- Foot of a levelling rod on a pick robot: it connects a carbon tube to a rod end at the tool plate.
- Datum: the rod end's ball centre, measured along the rod.
- Rod end: male M8 thread from 17 to 42 mm.
- Tube: 20 mm outside, 16 mm bore, starting at 36 mm; its wall can take neither a thread nor a press fit.
- A forearm passes close beside the rod end when the robot reaches far to the side. The rod must be slimmest next to the rod end, and there is no room for a lock nut.
- Load: 300 N push and pull, 35 cycles a minute.
- Yearly need: 80.

The space beside the rod end asks for a taper. From the tube's 20 mm the piece narrows over 14 mm to a 12 mm tip, 20 mm from the ball's centre. The tip leaves a 2 mm wall around the M8 thread, 63 mm² of section, so 300 N gives 5 MPa.

The thread is 25 mm deep and the rod end enters it by 42 - 20 = 22 mm. That is nearly three diameters, enough for thread lock to hold without a nut.

At the other end a 15.7 mm spigot, 30 mm long, is bonded into the tube with a 0.15 mm gap. The 6.8 mm tap drill runs right through, which vents the tube and saves a little weight. The cone's full diameter meets the tube's end squarely and sets how far the spigot enters; the rod's length is set with the threaded adjuster at its middle.

It is turned from 7075 bar and anodised.

CAD program (FreeCAD, mm):

```python
"""Cone insert. The tube ends on z = 0, 36 mm from the ball's centre; z runs up into the tube, away from the ball."""

import FreeCAD as App
import Part
from FreeCAD import Vector

TAP_DRILL = {5: 4.2, 6: 5, 8: 6.8, 10: 8.5, 12: 10.2, 16: 14}
GLUE_LINE = 0.15
ROD_TUBE = (20, 16)
ROD_SPIGOT = 30
CONE = 16
CONE_TIP = 12
INSERT_THREAD = 25


def spigot(tube, length):
    """It is bonded into a tube (outside, bore); stands on z = 0."""
    d = tube[1] - 2 * GLUE_LINE
    body = Part.makeCylinder(d / 2, length - 1)
    return body.fuse(Part.makeCone(d / 2, d / 2 - 1, 1, Vector(0, 0, length - 1)))


size = 8
core = TAP_DRILL[8]
collar = CONE
tip = CONE_TIP

body = spigot(ROD_TUBE, ROD_SPIGOT).multiFuse([
    Part.makeCylinder(ROD_TUBE[0] / 2, 2, Vector(0, 0, -2)),
    Part.makeCone(tip / 2, ROD_TUBE[0] / 2, collar - 2, Vector(0, 0, -collar)),
]).removeSplitter()
body = body.cut(Part.makeCylinder(core / 2, collar + ROD_SPIGOT, Vector(0, 0, -collar)))  # drilled through, to vent the tube
body = body.cut(Part.makeCylinder(size / 2, INSERT_THREAD, Vector(0, 0, -collar)))

result = body.removeSplitter()
Part.show(result)
```
